A light plastic cover protects the electronics on a survey aircraft's top deck. Four of these parts hold it down and take its load if someone presses on it.

- Deck: 1.5 mm plate with a 3.4 mm hole. An M3 x 8 screw comes up from below.
- Cover: its inner pad lies 35 mm above the deck and is 3 mm thick to the outside. An M3 x 8 screw comes down through it.
- The cover comes off often; the part must stay on the deck when it does.
- Vibration from rotors at about 65 Hz.
- 200 a year.

The post is a plain round pillar, 35 mm long, turned from 6061 bar. Metal threads suit a cover that is taken off often.

Each end has its own blind M3 thread, 8 mm deep. The lower screw passes the 1.5 mm deck and uses 6.5 mm of it; the upper one passes 3 mm of cover and uses 5 mm. Neither can bottom. With the drill's run-out, each hole is 9.5 mm deep, so 16 mm in the middle stays solid, and the lower screw holds the post when the top one is out. It does so only if it is locked: the post is round, and undoing the top screw drags it the way that unscrews it from the lower one. So the lower screw is set in high-strength threadlocker, with the post held in soft jaws while it is tightened. The upper one takes medium strength, fresh each time, against the vibration.

A diameter of 6 mm leaves a 1.5 mm wall round the thread and a flat shoulder on the deck's 3.4 mm hole. Both ends are chamfered by 0.3 mm.

CAD program (build123d, mm):

```python
"""Cover post."""

from build123d import *

PITCH = {2: 0.4, 2.5: 0.45, 3: 0.5, 4: 0.7, 5: 0.8}
SPACER_D = 6
POST_L = 35
POST_THREAD = 8


def facing(point, way):
    """The place whose z axis points that way from the point."""
    return Plane(origin=point, z_dir=way).location


def tapped(size, depth):
    """Blind threads at the current locations, drilled three pitches deeper."""
    Hole(size / 2, depth)
    Hole((size - PITCH[size]) / 2, depth + 3 * PITCH[size])


UP = (Align.CENTER, Align.CENTER, Align.MIN)

with BuildPart() as post:
    Cylinder(SPACER_D / 2, POST_L, align=UP)
    chamfer(post.edges().filter_by(GeomType.CIRCLE), 0.3)
    with Locations(facing((0, 0, POST_L), (0, 0, 1)), facing((0, 0, 0), (0, 0, -1))):
        tapped(3, POST_THREAD)

result = post.part
```
